The adapter between a robot's tool flange and a fruit gripper. It stays on the robot while the gripper is changed by hand. Zero is the flange face.

- Flange: recess Ø31.5 × 6, four M6 on Ø50 entering 8, pin hole Ø6 at 25 from the axis.
- Gripper: two side plates, 30 apart inside, starting at 20, each with two M4 countersunk holes at ±7 across and 26 up. Two covers, 40 apart inside, close the other sides, with M3 holes at ±9 and 26.
- The motor's lead, Ø3.5 with a moulded plug too big to thread, comes down the axis and leaves sideways at 10, opposite the pin. It needs a grip there, in a rubber sleeve for a Ø10 hole. Rain must not collect.

Load: 90 N sideways at the fingertips, 280 up when closed. 200 a year.

The gripper must lift off with its lead attached, so I mill a block with a tongue from 6061 bar. The plates slide over the tongue, which is 40 × 29.96 × 12, and four M4 screws hold them. The 90 N makes 90 × 0.254 = 23 N m there; shared by two plates with screws 14 apart, that is about 820 N on each screw.

The lead can't be threaded, so it drops into a 7 mm slot that is open at the top and at one side. A Ø10 hole where the slot leaves the block seats the sleeve. The slot's floor is at 7, and a Ø4 cross hole drains it.

The base is 68 × 56 × 20. A Ø31.46 spigot centres it in the flange, and a pin sets its angle. The M6 heads sink 8 mm into the base, and their counterbores cut through the tongue's corners, so they are bare once the gripper is off. Without a drain, rain stands in these four counterbores up to 8 mm deep when the gripper points up. A Ø3 hole therefore runs into each from the nearer 68 mm side, at 13 up and 17.7 from that side's middle. It breaks in 0.5 below the counterbore's floor, so that only what clings in the 0.5 mm gap round the head stays. The screw's own hexagon socket would hold a drop or two, so it is filled with grease.

CAD program (build123d, mm):

```python
"""Gripper collar."""

import math
from typing import NamedTuple
from build123d import *

PLAY = 0.04  # off the diameter of a pilot
TIGHT = 0.02  # on the diameter of a pressed seat
EDGE = 0.5  # lead-in chamfer
PITCH = {2.5: 0.45, 3: 0.5, 4: 0.7, 5: 0.8, 6: 1, 8: 1.25, 10: 0.75, 20: 1.5}  # M10 and M20 are fine threads
TAP_DRILL = {2.5: 2.05, 3: 2.5, 4: 3.3, 5: 4.2, 6: 5, 8: 6.8, 10: 9.2, 20: 18.5}
CLEAR = {2.5: 2.9, 3: 3.4, 4: 4.5, 5: 5.5, 6: 6.6, 8: 9}
SEAT = {2.5: 5, 3: 6.2, 4: 7.6, 5: 9.5, 6: 11, 8: 14.5}
TOOL_RECESS = 31.5
TOOL_RECESS_DEPTH = 6
TOOL_PCD = 50
TOOL_PIN = 6
GRIP_COLLAR, GRIP_COLLAR_R = (68, 56, 20), 7
GRIP_TONGUE = 12
GRIP_CABLE_Z = 10
COVER_SCREW_Y = 9
GRIP_SLOT, GRIP_SLOT_FLOOR, GRIP_CABLE_HOLE, GRIP_DRAIN = 7, 7, (10, 9), 4  # the motor's lead is laid into an open slot, which ends in its sleeve's seat and drains sideways
HEAD_SINK, HEAD_DRAIN = 8, (3, 5.5)  # the flange screws' counterbores, and the hole that drains each sideways: it ends 0.2 under the head's rim
GRIP_W = 44
GRIP_INSIDE = 30
GRIP_PLATE_T = 4.76
COVER_T = 2
GRIP_BLOCK_W = GRIP_W - 2 * COVER_T
TONGUE_SCREW_X = 7
UP = (Align.CENTER, Align.CENTER, Align.MIN)
DOWN = (Align.CENTER, Align.CENTER, Align.MAX)


def sin(degrees):
    return math.sin(math.radians(degrees))


def cos(degrees):
    return math.cos(math.radians(degrees))


class Holes(NamedTuple):
    """Like holes. Each spot lies at a mouth, with its z pointing out of the piece."""
    spots: list
    d: float
    depth: float
    thread: float = 0  # tapped length
    seat: tuple = ()  # counterbore: diameter, depth
    sink: float = 0  # countersink diameter
    ream: bool = False
    through: bool = False
    lead: float = 0  # metal that may stand above the mouth


def tapped(spots, m, grip):
    """Blind holes for screws that enter by grip."""
    return Holes(spots, m, round(grip + 3.5 * PITCH[m], 1), round(grip + 1.6 * PITCH[m], 1))


def clearance(spots, m, depth, seat=0, lead=0):
    return Holes(spots, CLEAR[m], depth, seat=(SEAT[m], seat) if seat else (), through=True, lead=lead)


def facing(way, *points):
    return [Plane(point, z_dir=way).location for point in points]


def circle(screws, z, way, start=0):
    """Spots on a screw circle, on a face at z that looks along way * z."""
    _, count, pcd, *_ = screws
    return facing((0, 0, way), *[(pcd / 2 * cos(a), pcd / 2 * sin(a), z) for a in (start + 360 * k / count for k in range(count))])


def drill(*patterns):
    """Cuts holes in the part that is being built."""
    for h in patterns:
        over = h.lead + 0.3
        with Locations(*[spot * Pos(0, 0, over) for spot in h.spots]):
            Cylinder(h.d / 2, (h.thread or h.depth) + over, align=DOWN, mode=Mode.SUBTRACT)
            if 0 < h.thread < h.depth:
                Cylinder(TAP_DRILL[h.d] / 2, h.depth + over, align=DOWN, mode=Mode.SUBTRACT)
            if h.seat:
                Cylinder(h.seat[0] / 2, h.seat[1] + over, align=DOWN, mode=Mode.SUBTRACT)
            if h.sink:
                Cone(h.d / 4, h.sink / 2 + over, h.sink / 2 + over - h.d / 4, align=DOWN, mode=Mode.SUBTRACT)


TONGUE_Z = GRIP_COLLAR[2] + GRIP_TONGUE / 2
TONGUE_W = GRIP_INSIDE - PLAY


def block_holes(z, xs, ys):
    """Threads in a block for the two plates and the two covers."""
    holes = [tapped([s for way in (1, -1) for s in facing((0, way, 0), *[(x, way * GRIP_INSIDE / 2, z) for x in xs])], 4, 10 - GRIP_PLATE_T)]
    return holes + [tapped([s for way in (1, -1) for s in facing((way, 0, 0), *[(way * GRIP_BLOCK_W / 2, y, z) for y in ys])], 3, 6 - COVER_T)]


def grip_collar_holes():
    return [clearance(circle((6, 4, TOOL_PCD), GRIP_COLLAR[2], 1, 45), 6, GRIP_COLLAR[2], HEAD_SINK, GRIP_TONGUE),
            Holes(facing((-1, 0, 0), (-GRIP_COLLAR[0] / 2, 0, GRIP_CABLE_Z)), *GRIP_CABLE_HOLE),
            Holes(facing((0, 1, 0), (0, GRIP_COLLAR[1] / 2, GRIP_SLOT_FLOOR + GRIP_DRAIN / 2 - 0.5)), GRIP_DRAIN, GRIP_COLLAR[1] / 2),
            Holes([s for way in (1, -1) for s in facing((0, way, 0), *[(TOOL_PCD / 2 * cos(a), way * GRIP_COLLAR[1] / 2, GRIP_COLLAR[2] - HEAD_SINK + HEAD_DRAIN[0] / 2 - 0.5) for a in (45, 135)])], *HEAD_DRAIN),
            Holes(facing((0, 0, -1), (TOOL_PCD / 2, 0, 0)), TOOL_PIN - TIGHT, 7, ream=True),
            *block_holes(TONGUE_Z, (-TONGUE_SCREW_X, TONGUE_SCREW_X), (-COVER_SCREW_Y, COVER_SCREW_Y))]


with BuildPart() as collar:
    with BuildSketch():
        RectangleRounded(*GRIP_COLLAR[:2], GRIP_COLLAR_R)
    extrude(amount=GRIP_COLLAR[2])
    with Locations((0, 0, GRIP_COLLAR[2])):
        Box(GRIP_BLOCK_W, TONGUE_W, GRIP_TONGUE, align=UP)
    chamfer(collar.edges().filter_by(Axis.X).group_by(Axis.Z)[-1], EDGE)
    Cylinder((TOOL_RECESS - PLAY) / 2, TOOL_RECESS_DEPTH - 2, align=DOWN)
    chamfer(collar.edges().group_by(Axis.Z)[0], EDGE)
    with BuildSketch(Plane.XY.offset(GRIP_SLOT_FLOOR)):
        with Locations((-GRIP_COLLAR[0] / 2, 0)):
            SlotCenterToCenter(GRIP_COLLAR[0], GRIP_SLOT)
    extrude(amount=GRIP_COLLAR[2] + GRIP_TONGUE, mode=Mode.SUBTRACT)
    drill(*grip_collar_holes())

result = collar.part
```
